Four outgoing 433 V cables enter a substation kiosk from the trench below, each through an M63 gland. The plate that holds these glands lies on the floor, over a window of 120 x 440 mm, and can be taken off from above.

From the middle of the window, the floor has M6 threads at ±75 across it and ±235 along it. The frame of the distribution board stands round the place: it leaves 111 mm on one long side and 256 mm at one end. Four fuse switches sit above in a row at a pitch of 100 mm, parallel to the window's length, and each cable should rise to its own.

Until the site fits the glands, snap-in blanks for 3 mm sheet close the holes. Allow a pull of 100 N from each cable. The trench air is damp all year. Quantity: 120 a year.

Aluminium 5052 needs no coating over a damp trench, so the laser-cut plate is ready once it is cut. It measures 180 x 500 x 3.04 mm and overlaps the window by 30 mm all round, inside the room that the board's frame leaves.

The four gland holes are 63.4 mm, a free fit for M63. They keep the 100 mm pitch of the fuse switches, so the cables rise side by side without crossing. That leaves 36.6 mm between holes for the gland nuts.

The weakest line runs through all four holes. Over the window 440 - 4 x 63.4 = 186 mm of metal remains there, and the four cables together bend it with 400 x 120 / 4 / 287 mm³ = 42 MPa, which is low for this alloy.

Four 6.6 mm holes pass the M6 screws. The corners have a 6 mm radius.

The part in CadQuery (millimetres):

```python
"""LV gland plate."""

import cadquery as cq

FRAME_T = 3.04
CLEAR = {4: 4.5, 5: 5.5, 6: 6.6, 8: 9, 10: 11, 12: 13.5, 16: 17.5}  # clearance hole for each thread
GLAND_HOLE_D, GLAND_SCREWS = 63.4, (150, 470)  # gland hole M63
GLAND_PLATES = {"LV": (180, 500), "MV": (180, 586)}
FEEDER_COUNT = 4
FEEDER_PITCH = 100

room = "LV"

result = (
    cq.Workplane("XY")
    .rect(*GLAND_PLATES[room])
    .extrude(FRAME_T)
    .edges("|Z")
    .fillet(6)
    # One for each feeder cable
    .faces(">Z")
    .workplane(origin=(0, 0, FRAME_T))
    .rarray(1, FEEDER_PITCH, 1, FEEDER_COUNT)
    .hole(GLAND_HOLE_D)
    .faces(">Z")
    .workplane(origin=(0, 0, FRAME_T))
    .rarray(*GLAND_SCREWS, 2, 2)
    .hole(CLEAR[6])
)
```
